- A strip along each side of a robot's computer. It holds down the edge of the plate that carries the computer, and fills the gap to the batteries.
- Datum: the front post's screw, on the plate's top face; y backward, x toward the batteries.
- Posts under the plate take M3 screws at y = 0 and 67.6.
- The plate ends at y = 80.5.
- A foam pad, 6 mm thick, covers the plate in front of y = −6.
- Computer board: edge at x = −5.75, underside 6 mm above the plate.
- Battery holders: backs at x = 4.75.
- A strap, 10 mm wide and 1 mm thick, runs up against the holders at y = 48.8.
- Nothing may stand proud where the computer is handled.
- One design for left and right; 40 a year.

Between board and holders there are 10.5 mm. The rail takes 9 of them, which leaves 1.25 mm beside the board and 0.25 mm beside the holders.

I rout it from 6.35 mm ABS, as a laser would melt sheet this thick and give off toxic fumes. That thickness brings its top 0.35 mm above the underside of the board, and leaves depth for countersunk heads, so both screws end flush.

It is 86 mm long: it starts 0.5 mm behind the foam pad and ends with the plate. The strap needs a recess 1.5 mm deep and 12 mm long. I cut one in each long edge, so the same rail serves left and right without being turned over. A 2 mm cutter rounds their inner corners to 1 mm instead of the 0.5 mm drawn, which still clears the strap.

A row of nine 3.4 mm holes runs along the middle, and the first and eighth take the screws. One of the others falls between the recesses and leaves only 1.3 mm of plastic on each side. That is the weak point while the rail is loose; once screwed down, it lies flat on the plate.

The part in OpenSCAD (millimetres):

```openscad
// Rail. Guards an edge of the computer; its first hole is the origin.

$fn = 96;

CELL = 38.1;
THICK = 6.35;
CLEAR = 3.4;
SINK = 6.8;
HOLDER_SCREWS = 55.6;
HOLDER_Y = 99.3;
STRAP_Y = 3 * CELL;
STRAP_NOTCH = [3, 12];
POST_OFFSET = 3;
POST_YS = [HOLDER_Y - HOLDER_SCREWS / 2 - POST_OFFSET, HOLDER_Y + HOLDER_SCREWS / 2 + POST_OFFSET];
POST_ENDS = [POST_YS[0] - POST_OFFSET, POST_YS[1] + POST_OFFSET];
TOP_BACK = 146;
RAIL_W = 9;
RAIL_FRONT = 60;
RAIL_HOLES = 9;
RAIL_PITCH = (POST_ENDS[1] - POST_ENDS[0]) / (RAIL_HOLES - 2);
RAIL_SCREWS = [for (k = [0, RAIL_HOLES - 2]) [0, k * RAIL_PITCH]];
SIDES = [1, -1];

first = POST_ENDS[0];
eps = 0.01;

module rounded_rectangle(size, r) {
    offset(r = r)
        square([size[0] - 2 * r, size[1] - 2 * r], center = true);
}

module profile() {
    difference() {
        translate([0, (RAIL_FRONT + TOP_BACK) / 2 - first])
            rounded_rectangle([RAIL_W, TOP_BACK - RAIL_FRONT], 1);
        // for the strap
        for (i = SIDES)
            translate([i * RAIL_W / 2, STRAP_Y - first])
                rounded_rectangle(STRAP_NOTCH, 0.5);
    }
}

difference() {
    linear_extrude(height = THICK)
        profile();

    for (k = [0 : RAIL_HOLES - 1])
        translate([0, k * RAIL_PITCH, -eps])
            cylinder(h = THICK + 2 * eps, d = CLEAR);

    // 90 degree countersinks
    for (p = RAIL_SCREWS)
        translate([p[0], p[1], THICK - SINK / 2])
            cylinder(h = SINK / 2 + eps, r1 = 0, r2 = SINK / 2 + eps);
}
```
